Four of these rods hold a hydraulic cylinder together: a head 44.5 mm thick, a barrel of 339.9 mm and a cap of 38.1 mm. They pass through 13 mm holes on a 52.1 mm square, just outside the 60 mm barrel. On test, 310 bar acts on the 50.8 mm bore and pulls head and cap apart with 62.8 kN; in service the load comes and goes half a million times a year, and the joint must never open. Ahead of the head, a pocket 13.5 mm deep has to take whatever stands out there. The yearly need is 1,200 rods, for outdoor use.

Each rod carries 15.7 kN on test. To keep the joint shut, it is preloaded above that: an M12 × 1.25 thread tightened to 60 N m gives about 60 / (0.2 × 0.012) = 25 kN. That is 271 MPa on the thread's 92 mm², well below the 690 MPa yield of quenched and tempered 42CrMo4.

The rod is plain 12 mm stock bar, which passes the 13 mm holes and clears the barrel by 0.8 mm. It is cut to 447.3 mm: the 422.5 mm stack, plus 12.4 mm at each end for a 10.8 mm nut and 1.6 mm of thread beyond it. That leaves 1.1 mm in the front pocket. The ends are turned to about 11.2 mm and their threads rolled, which leaves no cut grain at their roots under the repeated load. Both ends have a 0.5 mm chamfer to start the nuts.

CAD program (build123d, mm):

```python
"""Long tie rod."""

from collections import namedtuple
from build123d import *

Thread = namedtuple("Thread", "d pitch drill")
M12_FINE = Thread(12, 1.25, 10.8)
LEAD_IN = 0.5
LONG_STROKE = 305
HEAD_T, CAP_T = 44.5, 38.1
BARREL_EXTRA = 34.9  # the barrel is this much longer than the stroke
NUT_H = 10.8
TIE_PROUD = 1.6


def tie_rod_length(stroke):
    return HEAD_T + BARREL_EXTRA + stroke + CAP_T + 2 * (NUT_H + TIE_PROUD)


STANDING = (Align.CENTER, Align.CENTER, Align.MIN)


def boss(d, length):
    Cylinder(d / 2, length, align=STANDING)


stroke = LONG_STROKE

with BuildPart() as rod:
    boss(M12_FINE.d, tie_rod_length(stroke))
    chamfer(rod.edges().filter_by(GeomType.CIRCLE), LEAD_IN)

result = rod.part
```
